- The link between shoulder and elbow of a 60 cm robot; it houses a servo at each end.
- Datum: shoulder roll axis at x = 0, z = 0, z up.
- Roll servo: 31 x 31 mm in section, from z = 11 to -35, faces at y = ±15.5, 22 mm horn on +y. M2 threads in both faces at x = ±13, z = -13 and -25. A 1 mm packer may lie behind it.
- Elbow servo: axis at y = -0.5, z = -100; body up to z = -65, face at x = 15.5 with a 22 mm horn. M2 threads 13 mm to each side of its axis, z = -87 and -75.
- A lead runs from one servo to the other.
- The arm rolls 35° inward against a fixed shoulder servo, whose corner sweeps the -x side down to z = -49.
- Load: 3.6 N m of twist, with the elbow bent 90°.
- Eight a year.

Stock 35 x 35 x 1.5 tube in 6061-T6 has a 32 mm bore, 1 mm more than the servo. Both servos lie against the wall on their horn's side, and a 1 mm packer fills the gap behind the roll servo. The tube is cut to 82 mm and milled through its four walls.

The -x wall must go above z = -52, clear of the shoulder servo. That opens the section just where it is twisted. Two things make up for it. The roll servo is screwed to both y walls, so its case closes the section there. Between z = -29 and -58 no wall has a window.

In the short open stretch plain twist gives 3 x 3600 / (93 x 1.5²) = 52 MPa. With the bending of the free edges the estimate is about 140 MPa, against 240 at yield, still to be tested.

Below, where the tube is closed, windows save weight. Round notches of 11.5 mm radius clear both horns.

The part in build123d (millimetres):

```python
"""Upper arm. From 35 x 35 tube, with the elbow servo screwed to its +x wall. The upper half of the -x wall is cut away, clear of the shoulder servo;
there the roll servo is screwed to both the +y and the -y wall, so that its case closes the section against twist.
x = y = 0 is the tube's centre line, 0.5 mm toward -x and -y from the brief's datum, so the roll axis lies at x = 0.5 here; z is the same"""

import math
from collections import namedtuple
from build123d import *

UPPER_ARM = 100
Servo = namedtuple("Servo", "half near far thick ear core chamfer horn circle pilot screw plug idler")
SMALL = Servo(half=15.5, near=11, far=35, thick=31, ear=3.5, core=10.5, chamfer=3, horn=22, circle=16, pilot=6, screw=2, plug=22.5, idler=12)  # Dynamixel DX-117
SMALL_TAPPED = [(s * 13, y) for y in (13, 25) for s in (-1, 1)]
CLEAR = {2: 2.4, 2.5: 2.9, 3: 3.4}
BAR = 4
CORNER = 1.6
ARM_TUBE, ARM_WALL, ARM_END, ARM_RELIEF = 35, 1.5, 9, 52
ARM_SHIFT = ARM_TUBE / 2 - ARM_WALL - SMALL.thick / 2  # both servos lie against the wall on their horn's side
ARM_WEB = (-29, -58)


def anticlockwise(points):
    area = sum(a[0] * b[1] - b[0] * a[1] for a, b in zip(points, [*points[1:], points[0]]))
    return list(points) if area > 0 else list(reversed(points))


def outline(points, radius=0):
    """A polygon with round corners; a third number in a point is that corner's own radius."""
    points = anticlockwise(points)
    with BuildSketch() as shape:
        Polygon(*[p[:2] for p in points], align=None)
        radii = {p[:2]: p[2] if len(p) > 2 else radius for p in points}
        for r in sorted(set(radii.values()) - {0}):
            fillet([v for v in shape.vertices() if any(math.dist((v.X, v.Y), p) < 1e-6 for p in radii if radii[p] == r)], r)
    return shape.sketch


def box(x0, x1, y0, y1):
    return [(x0, y0), (x1, y0), (x1, y1), (x0, y1)]


def inset(points, by):
    """The window that is left of a cell when bars stand on its sides."""
    points = [Vector(*p) for p in anticlockwise(points)]
    normals = [Vector(0, 0, 1).cross(b - a).normalized() for a, b in zip(points, points[1:] + points[:1])]
    return [tuple(p + (m + n) * (by / (1 + m.dot(n))))[:2] for p, m, n in zip(points, normals[-1:] + normals, normals)]


def dots(points, d):
    with BuildSketch() as shape:
        with Locations(*points):
            Circle(d / 2)
    return shape.sketch


def panel(shape, cells=(), cuts=(), bar=BAR, corner=CORNER):
    """One wall: its outline, less a window in each cell between the bars' centre lines, less other cuts."""
    with BuildSketch() as wall:
        add(shape)
        if cells:
            add([outline(inset(cell, bar / 2), corner) for cell in cells], mode=Mode.SUBTRACT)
        for cut in cuts:
            add(cut, mode=Mode.SUBTRACT)
    return wall.sketch


def at_x(x):
    """A sketch plane with (y, z), facing +x."""
    return Plane.YZ.offset(x)


def at_y(y):
    """A sketch plane with (x, z), facing -y."""
    return Plane.XZ.offset(-y)


h, inside, top, low = ARM_TUBE / 2, ARM_TUBE / 2 - ARM_WALL, -ARM_END, ARM_END - UPPER_ARM
p, end, (web_top, web_low) = h - 2, low + 2, ARM_WEB
roll, elbow = dots([(x + ARM_SHIFT, -y) for x, y in SMALL_TAPPED], CLEAR[2]), dots([(x, y - UPPER_ARM) for x, y in SMALL_TAPPED], CLEAR[2])
bay = [[(-p, web_low), (p, web_low), (p, end)], [(-p, web_low), (p, end), (-p, end)]]
faces = outline([*box(-inside, inside, low, top), (-inside, -30, 3), (3 - inside, -35, 3), (3 - inside, -ARM_RELIEF, 2), (-inside, -ARM_RELIEF)])
with BuildPart() as arm:
    extrude(at_x(inside) * panel(outline(box(-h, h, low, top)), [box(2 - p, p - 2, web_top, top - 4), box(-11, 11, low + 4, -66)], [elbow, dots([(0, -UPPER_ARM)], SMALL.horn + 1)]), ARM_WALL)
    extrude(at_x(-inside) * panel(outline(box(-h, h, low, -ARM_RELIEF)), bay), -ARM_WALL)
    for s in (-1, 1):
        extrude(at_y(s * inside) * panel(faces, [box(-9, 9, web_top, top - 6), *bay], [roll, dots([(ARM_SHIFT, 0)], SMALL.horn + 1)]), -s * ARM_WALL)

result = arm.part
```
